All the supplies of a welding robot enter at the back of its base, through one panel. The base's end face is about 230 × 170 mm, with an opening of 204 × 138 and six M5 threads: four on 208 × 152 and two on the upright centre line, 152 apart. The panel carries a power connector (cut-out 113 × 35, M4 screws on 130 × 32) and an encoder connector (66 × 35, screws on 83 × 32), both with locking levers 57 mm wide over all; the power connector's open levers span 162 mm. It also takes a 29 mm welding socket with a flange 44 mm square and M4 screws on a 34 mm square, an M10x1 gas fitting and an M4 earth screw. Gloved hands plug them in, amid dust and spatter. 800 a year.

Everything has to fit on one 230 × 170 face and still leave room for fingers. The plate is 226 × 166 mm and overlaps the opening by 11 mm at the sides and 14 above and below.

The two connectors lie in rows 84 mm apart. With levers 57 mm wide, that leaves 27 mm between them for a gloved finger. Both rows are shifted 28 mm to one side, which frees a strip at the other for the welding socket and gas fitting; the open power levers pass the socket's flange by 3 mm.

I laser-cut it from 6 mm S235. At that thickness an M4 screw has more than eight turns of thread, so every connector screws straight into the plate and no nuts have to be held inside the base. The gas fitting's M10x1 is tapped the same way, and the earth thread sits between the rows. Tumbling breaks the edges before paint.

The part in OpenSCAD (millimetres):

```openscad
// Connector panel.

$fn = 96;

eps = 0.01;

M5_CLEAR = 5.5;

HOOD_H = 170;
PANEL_BOLTS = [208, HOOD_H - 18];

PANEL = [226, HOOD_H - 4, 6];  // length, width, corner
PANEL_T = 6;
SOCKETS_L = [130, 83];  // between the screws of bulkhead housings: size 24 B for power, size 10 B for the encoders
SOCKET_W = 32;
SOCKET_ROW = 42;
SOCKETS_AT = [[28, -SOCKET_ROW], [28, SOCKET_ROW]];
WELD_SOCKET_AT = [-78, 6];
GAS_INLET_AT = [-66, 52];
WELD_SOCKET_D = 29;
WELD_SOCKET_BOLTS = 34;
EARTH_AT = [-24, 0];
SOCKET_SCREW_D = 4;
GAS_INLET_D = 10;

module grid_of(long, wide) {
    for (x = [-1, 1], y = [-1, 1])
        translate([x * long / 2, y * wide / 2])
            children();
}

module oblong(long, wide, r) {
    offset(r = r)
        square([long - 2 * r, wide - 2 * r], center = true);
}

module panel_outline() {
    difference() {
        oblong(PANEL[0], PANEL[1], PANEL[2]);
        translate(WELD_SOCKET_AT)
            circle(d = WELD_SOCKET_D + 1);
        for (i = [0, 1])
            translate(SOCKETS_AT[i])
                oblong(SOCKETS_L[i] - 17, SOCKET_W + 3, 3);
    }
}

module hole(d) {
    translate([0, 0, -eps])
        cylinder(d = d, h = PANEL_T + 2 * eps);
}

module socket_screws() {
    for (i = [0, 1])
        translate(SOCKETS_AT[i])
            grid_of(SOCKETS_L[i], SOCKET_W)
                hole(SOCKET_SCREW_D);
    translate(WELD_SOCKET_AT)
        grid_of(WELD_SOCKET_BOLTS, WELD_SOCKET_BOLTS)
            hole(SOCKET_SCREW_D);
}

module panel_bolts() {
    for (x = [-1, 0, 1], y = [-1, 1])
        translate([x * PANEL_BOLTS[0] / 2, y * PANEL_BOLTS[1] / 2])
            hole(M5_CLEAR);
}

difference() {
    linear_extrude(PANEL_T)
        panel_outline();
    socket_screws();
    translate(EARTH_AT)
        hole(SOCKET_SCREW_D);
    translate(GAS_INLET_AT)
        hole(GAS_INLET_D);
    panel_bolts();
}
```
